A pipette's display head has a face and a tub behind it, split at x = 0. Design the right half. Datum: front of the face, y up it, z outwards (mm).

Face: rim at z −5.5, y −42.7 to 48.5, reaching x 26. Its tabs have Ø2.2 holes along x at y −6 and 30, z −8. An ear 6 wide reaches z −13 at y 5.5.

Board: 1.2 thick, top at z −7, edge at x 22. Its micro-B socket faces up at x 0, z −9.5.

Handle: the swivel axis crosses its top at y −29.9, z −21.8, 35° from the face's normal. The split bearing, Ø20.2, lies 4.7 to 6.9 below that top. A 1.5 O-ring must hold the head by friction. A slot of radius 13.4 lets a 3 wide stop swing ±50°. Twelve leads, up to Ø0.9, pass through.

Ethanol wipes; 3,000 a year.

The neck is moulded as part of the tub, half on each side of the seam. Its Ø24 flange reaches 1.9 mm under the Ø20.2 bearing, so the head is trapped when the handle closes round it and needs no fastener there. The O-ring's groove is Ø17.6: the 1.3 mm left in the bearing squeezes the 1.5 mm cord by 13%. A Ø14.6 bore gives the leads room to twist and still leaves 1.5 mm of wall under the groove. Half of a 3 mm lug, reaching radius 13 mm, makes the stop.

ABS suits a moulded housing that is wiped with ethanol. Walls are 1.6 mm, and ribs, pegs and screw bosses run along x, the pull. Four slotted ribs take the board's edge with 0.15 mm above and below.

Two tapered pegs enter the face's tabs. They sit 0.1 mm deeper in the head than the holes, so closing the halves draws the face onto the rim.

The part in CadQuery (millimetres):

```python
"""Right tub."""

from math import radians, sqrt, tan
import cadquery as cq

WALL = 1.6
DRAFT = 0.6  # degrees, on ribs, bosses and pockets
LEAN = tan(radians(DRAFT))
SHUT_OFF = 3  # degrees, on the edges of windows, where the halves of a mould shut on each other
CORNER_R = WALL / 2  # inside corners between walls
PLAY = 0.2
PILOT_D = 1.75
BOSS_D = 4.8
TOP_Z = 185.5
HEAD_TILT = 35
LEVEL = cq.Location((0, 0, 0), (1, 0, 0), -HEAD_TILT) * cq.Location((0, -31.5, -220.5))  # from the neck's frame to the head's
HEAD_HALF, HEAD_MID, HEAD_REACH = 26, 3, 45.5
HEAD_PLAN = [(0, 48.5), (7, 48.5), (13, 48.1), (18.5, 47.2), (23, 46.5), (25.4, 44), (25.6, 39), (26.3, 22), (26.3, 0), (24.5, -18),
             (23, -33), (14.5, -42.7), (0, -42.7)]  # four cubic arcs: top, corner, side, chin
SKIRT, TUB_DEPTH = 5.5, 20.5
TUB_ROWS = [(-SKIRT, 0), (-9, 0.1), (-12.5, 0.3), (-15.8, 0.8), (-18.8, 2.2), (-20.9, 4.8)]
TABS = [(23.5, -6), (24, 30)]
TAB_T = 1.2
PEG_Z = -8
PEG_D = 2
STUD_Y = 5.5
STUD_Z = -10
EAR_R = 3
EAR_X = 23.7
EAR_T = 2
EAR_PLAY = 0.15
BOARD_TOP, BOARD_T = -7, 1.2
BOARD_PLAN = [(5, 46.9), (6.5, 46.1), (18, 44.9), (22, 42), (22, -19), (18.5, -30), (12.5, -37), (5, -40)]
BOARD_OUTLINE = BOARD_PLAN + [(-x, y) for x, y in reversed(BOARD_PLAN)]
TUB_SCREWS = [(29, -15.5), (-2, -15.5)]
USB_SLOT = (8.4, 3.4)  # USB micro-B
NECK_Y = 19.5
COLLAR_D = 31
COLLAR_GAP = 0.6
JOURNAL_D, JOURNAL_BORE, FLANGE_D, LUG_W, LUG_R = 20, 14.6, 24, 3, 13
GLAND_D = 17.6
GLAND_W = 2
BEARING_T = 2.2
NECK_BEARING_Z = 178.6
NECK_RING_Z = NECK_BEARING_Z + BEARING_T - 0.6


def block(x, y, z):
    """A box between three pairs of coordinates."""
    return cq.Workplane().box(x[1] - x[0], y[1] - y[0], z[1] - z[0], centered=False).translate((x[0], y[0], z[0]))


def above(origin, normal):
    """The room on the upper side of a plane that is parallel to y."""
    return cq.Workplane(cq.Plane(origin, (0, 1, 0), normal)).rect(300, 300).extrude(100)


def level(body):
    """A body of the neck's frame, in the head's frame."""
    return cq.Workplane(obj=body.val().moved(LEVEL))


def about(middle, size):
    return middle - size / 2, middle + size / 2


def rib(x, y, z, draft=DRAFT):
    """A drafted bar with its tip at x, growing toward the side wall."""
    length = HEAD_HALF + 2 - x
    width, height = y[1] - y[0], z[1] - z[0]
    grow = 2 * length * tan(radians(draft))
    return (
        cq.Workplane("YZ", origin=(x, sum(y) / 2, sum(z) / 2))
        .rect(width, height)
        .workplane(offset=length)
        .rect(width + grow, height + grow)
        .loft(ruled=True)
    )


def pocket(x, y, z, draft=DRAFT):
    """A drafted room, open to the seam, with its floor at x."""
    return rib(0, y, z, draft).mirror("YZ").translate((x, 0, 0))


def post(start, d, length, way=(0, 0, 1), draft=-DRAFT):
    """A round post or hole that narrows along its way (widens, with a positive draft)."""
    start, way = cq.Vector(*start), cq.Vector(*way)
    if not draft:
        return cq.Solid.makeCylinder(d / 2, length, start, way)
    return cq.Solid.makeCone(d / 2, d / 2 + length * tan(radians(draft)), length, start, way)


def gland(z):
    """The (radius, z) corners of a friction ring's groove in its journal."""
    low, high = about(z, GLAND_W)
    return [(JOURNAL_D / 2, low - 0.1), (GLAND_D / 2, low), (GLAND_D / 2, high), (JOURNAL_D / 2, high + 0.1)]


def head_loft(rows, x0):
    """The right half, from x0, of a body through the head's plan, drawn in by each row's inset."""
    wires = []
    for z, by in rows:
        points = [cq.Vector(x * (1 - by / HEAD_HALF) or x0, HEAD_MID + (y - HEAD_MID) * (1 - by / HEAD_REACH), z) for x, y in HEAD_PLAN]
        arcs = [cq.Edge.makeBezier(points[k:k + 4]) for k in range(0, len(points) - 1, 3)]
        wires.append(cq.Wire.assembleEdges(arcs + [cq.Edge.makeLine(points[-1], points[0])]))
    return cq.Workplane(obj=cq.Solid.makeLoft(wires))


def ear(grow):
    """The room for the tab of the face that carries a charging stud."""
    r, top = EAR_R + grow, -SKIRT - STUD_Z + 0.5
    return (
        cq.Workplane("YZ", origin=(EAR_X - 15 * grow, STUD_Y, STUD_Z))
        .moveTo(-r, 0)
        .threePointArc((0, -r), (r, 0))
        .lineTo(r, top)
        .lineTo(-r, top)
        .close()
        .extrude(EAR_T + 30 * grow)
    )


def tub_body(wall=0.0, x0=0.0):
    """Right half of the head's tub and collar in the head's frame, shrunk by wall."""
    rows = [(z + wall * (z + SKIRT) / (TUB_ROWS[-1][0] + SKIRT) * 0.8, by + wall) for z, by in TUB_ROWS]
    body = head_loft([(-SKIRT + bool(wall), wall), *rows[1:]], x0)
    body = body.intersect(above((0, 0, wall - TUB_DEPTH), (-0.03, 0, 1)))
    collar = cq.Workplane(cq.Plane((0, NECK_Y, TOP_Z - 1), (-1, 0, 0), (0, 0, 1))).circle(COLLAR_D / 2 - wall).extrude(22)
    body = body.union(level(collar).intersect(block((x0, 30), (-60, 60), (-50, -13))))
    return body.intersect(level(above((0, 0, TOP_Z + COLLAR_GAP + wall), (-LEAN, 0, 1))))


def collar_line(r, low, high):
    """An upright line on the side of the collar, in the head's frame."""
    x = r * sqrt(0.5)
    return cq.Edge.makeLine(cq.Vector(x, NECK_Y + x, low), cq.Vector(x, NECK_Y + x, high)).moved(LEVEL)


def tub_openings():
    top = HEAD_MID + HEAD_REACH
    usb_z = BOARD_TOP - BOARD_T - 1.3
    bore = cq.Workplane(obj=post((0, NECK_Y, TOP_Z + 3), JOURNAL_BORE, 15, (0, 0, -1), 0))
    bore = bore.intersect(above((0, 0, NECK_BEARING_Z - 3), (-tan(radians(SHUT_OFF)), 0, 1)))
    return [level(bore), pocket(USB_SLOT[0] / 2, (top - 4, top + 2), about(usb_z, USB_SLOT[1]), SHUT_OFF),
            pocket(BOARD_PLAN[1][0] + PLAY, (top - 4, BOARD_PLAN[0][1] + PLAY), about(BOARD_TOP - BOARD_T / 2, BOARD_T + 2 * PLAY))]  # the board's tongue brings the socket within a plug's reach


# bosses, and the pilot holes in them, for the screws that join the two halves
bosses = [post((0, *p), BOSS_D, HEAD_HALF + 2, (1, 0, 0), DRAFT) for p in TUB_SCREWS]
holes = [post((-1, *p), PILOT_D + 0.1, 19 + 1, (1, 0, 0)) for p in TUB_SCREWS]

seat = NECK_BEARING_Z - 0.25
journal, flange = JOURNAL_D / 2, FLANGE_D / 2
neck = (
    cq.Workplane("XZ")
    .polyline([(0, seat - 2.2), (flange, seat - 1.6), (flange, seat - 0.05), (journal, seat + 0.05), *gland(NECK_RING_Z), (journal, TOP_Z),
               (LUG_R + 1.5, TOP_Z + 0.2), (LUG_R + 1.5, TOP_Z + 1.3), (0, TOP_Z + 1.3)])
    .close()
    .revolve(360, (0, 0, 0), (0, 1, 0))
    .union(block((0, LUG_W / 2), (0, LUG_R), (TOP_Z - 1.6, TOP_Z + 0.5)))
    .intersect(above((0, 0, TOP_Z), (1, 0, 0)))
)

# slotted ribs take the board's edge
grips = rib(20.6, about(36, 1.2), (-13, -SKIRT - 0.15))
for x, y in ((20.6, 17), (20.6, -11), (12, -33)):
    grips = grips.union(rib(x, about(y, 1.2), (-13, -SKIRT - 0.15)))
for y, z in TUB_SCREWS:
    grips = grips.union(rib(0.5, about(y, 1.2), (-TUB_DEPTH, z)))
board = (
    cq.Workplane(origin=(0, 0, BOARD_TOP - BOARD_T - 0.15))
    .polyline([(1.01 * x, 1.01 * y) for x, y in BOARD_OUTLINE])
    .close()
    .extrude(BOARD_T + 0.3)
)
grips = grips.cut(board)
for x, y in TABS:  # low in their holes, the tapered pegs draw the face onto the rim
    grips = grips.union(post((x - TAB_T, y, PEG_Z - PLAY / 2), PEG_D - 0.15, 3, (1, 0, 0), 3))

cavity = tub_body(WALL, -2).cut(grips)
for boss in bosses:
    cavity = cavity.cut(boss)

tub = tub_body().cut(cavity)
tub = tub.cut(above((HEAD_HALF + 1, 0, -SKIRT), (-LEAN, 0, 1)))  # the rim has draft, and the face follows it

# where the collar meets the tub and its own floor
lines = [collar_line(COLLAR_D / 2, TOP_Z + 3, TOP_Z + 15), collar_line(COLLAR_D / 2 - WALL, TOP_Z + 1, TOP_Z + 4)]
tub = tub.edges().filter(lambda edge: any(edge.distance(line) < 0.01 for line in lines)).fillet(CORNER_R)

tub = tub.union(level(neck.translate((0, NECK_Y, 0))))
for opening in [ear(EAR_PLAY), *tub_openings(), *holes]:
    tub = tub.cut(opening)

result = tub
```
